Please design the right-hand wall of a small tracked vehicle's chassis. Datum: the middle axle's centre, x rearward, z up, floor at z = −67 mm.

- At the datum: a fixed 10 mm axle, clamped against the wall.
- At (320, 0): a track motor inside, with 22 mm pilot and four M3 on a 31 mm circle; a bearing housing outside covers those screws and has three M3 on a 43 mm circle.
- M4 joints: cross bars at x = 82, 264.25 and 286.75, z = −18; tie rod at (318, 31); spacers at (80, 0) and (240, 0). The spacers carry an outer bar that also locates on both axles.
- M3 deck blocks: x = 130, 150, 227 and 247, z = 86.
- Cover: a plain 5 mm hole at (281, 79).

Wheels turn 7 mm outside the wall's inner face. An arm's cross bar sweeps round the front, 48 mm from the datum. Motor reaction is 9 N m, belt pull 300 N. Dry use; two a year.

The wall is mostly a flat pattern of holes, so I laser cut it from 3 mm 6061-T6 and then ream, tap and countersink. Three millimetres leaves 4 mm to the wheels, room for low screw heads.

The outer bar ties both axle positions together, so the 22 mm pilot hole is reamed to H7 and placed from the axle hole with a position tolerance of 0.05 mm. The motor's screws are countersunk because the bearing housing sits over them. At 9 N m each carries 9 / (4 × 0.0155) = 145 N. The housing's own three screws are tapped into the plate.

The front end stays within 46 mm of the middle axle, inside the arm's sweep. A large window between the axles takes out about 12,700 mm², or 0.1 kg, and leaves a 32 mm strip along the bottom where the cross bars attach. Outline and window corners have 2 mm radii.

CAD program (OpenSCAD, mm):

```openscad
/*
Right side plate.

The origin lies on the floor under the middle axle, whose centre is at (0, -67.05).
x runs rearward and y down; the inner face is z = 0, the outer face z = 3.
The points below are heights above the floor, and the last step mirrors them.
*/

$fn = 96;
eps = 0.01;

BELT_BACK = 3;
TOOTH_H = 5;
WHEEL_D = 118.1;
WHEELBASE = 320;
AXLE_Z = WHEEL_D / 2 + BELT_BACK + TOOTH_H;

function polar(r, angle, centre = [0, 0]) = centre + r * [cos(angle), sin(angle)];
function circle_of(r, count, first = 0, centre = [0, 0]) =
    [for (k = [0 : count - 1]) polar(r, first + 360 * k / count, centre)];

MIDDLE = [0, AXLE_Z];
REAR = [WHEELBASE, AXLE_Z];
SIDES = [-1, 1];
CLEAR_3 = 3.4;
CLEAR_4 = 4.5;
SUNK_HEAD_3 = 6.72;
LEAD_IN = 0.5;
AXLE_D = 10;
PLATE_T = 3;
BOTTOM_Z = 42;
TOP_Z = 160;
TAIL_X = 339;
NOSE_Z = 110;
// front and lower edges round the middle axle, inside the arm's sweep
NOSE_X = -36;
CHIN_Z = 31;
PLATE_OUTLINE = [
    [NOSE_X, 52], [-15, CHIN_Z], [28, CHIN_Z], [75, BOTTOM_Z],
    [TAIL_X, BOTTOM_Z], [TAIL_X, 112], [289, TOP_Z], [118, TOP_Z],
    [72, NOSE_Z], [-8, NOSE_Z], [NOSE_X, 82]
];
WINDOW = [[92, 74], [289, 74], [289, 126], [272, 143], [130, 143], [92, 102]];
WINDOW_R = 2;
COVER_HOLE = [281, 146];
COVER_HOLE_D = 5;
BELLY_T = 2;
FLOOR_Z = BOTTOM_Z + BELLY_T;
CROSS = 10;
FRONT_CROSS_X = 82;
TIE = [318, 98];
SPACER_X = [80, 240];
PILOT_D = 22;
FACE_R = 15.5;
FACE_SCREWS = circle_of(FACE_R, 4, 45, REAR);
HOUSING_SCREW_D = 3;
HOUSING_SCREWS = circle_of(21.5, 3, 60, REAR);
SHEET_T = 2;
RACK_X = 252;
RACK_BAY = 20.5;
CROSS_X = [
    FRONT_CROSS_X,
    for (k = [0, 1]) RACK_X + (k + 0.5) * (RACK_BAY + SHEET_T) + SHEET_T / 2
];
DECK_T = 3;
DECK_BLOCK = [30, 12, 8];
DECK_BLOCK_X = [140, 237];
DECK_BLOCK_SCREW = 10;
DECK_BLOCK_Z = TOP_Z - DECK_T - DECK_BLOCK[2] / 2;

PLATE_SUNK = concat(
    FACE_SCREWS,
    [for (x = DECK_BLOCK_X, s = SIDES) [x + s * DECK_BLOCK_SCREW, DECK_BLOCK_Z]]
);
PLATE_CLEAR = concat(
    [for (x = CROSS_X) [x, FLOOR_Z + CROSS / 2]],
    [for (x = SPACER_X) [x, AXLE_Z]],
    [TIE]
);

// A polygon with all its corners, inner and outer, rounded to r.
module outline(points, r) {
    offset(r = r) offset(r = -2 * r) offset(delta = r) polygon(points);
}

module at(points) {
    for (p = points) translate(p) children();
}

module hole(d) {
    translate([0, 0, -eps]) cylinder(d = d, h = PLATE_T + 2 * eps);
}

// A through hole with a 90 degree countersink in the outer face.
module countersunk(d, head) {
    sink = (head - d) / 2;
    hole(d);
    translate([0, 0, PLATE_T - sink])
        cylinder(r1 = d / 2, r2 = head / 2 + eps, h = sink + eps);
}

// A through hole with a lead-in at the inner face.
module seat(d, size = LEAD_IN) {
    hole(d);
    translate([0, 0, -eps])
        cylinder(r1 = d / 2 + size + eps, r2 = d / 2, h = size + eps);
}

module plate() {
    difference() {
        linear_extrude(PLATE_T) difference() {
            outline(PLATE_OUTLINE, WINDOW_R);
            outline(WINDOW, WINDOW_R);
        }
        at([MIDDLE]) seat(AXLE_D);
        at([REAR]) hole(PILOT_D);
        at([COVER_HOLE]) hole(COVER_HOLE_D);
        at(HOUSING_SCREWS) hole(HOUSING_SCREW_D);
        at(PLATE_CLEAR) hole(CLEAR_4);
        at(PLATE_SUNK) countersunk(CLEAR_3, SUNK_HEAD_3);
    }
}

mirror([0, 1, 0]) plate();
```
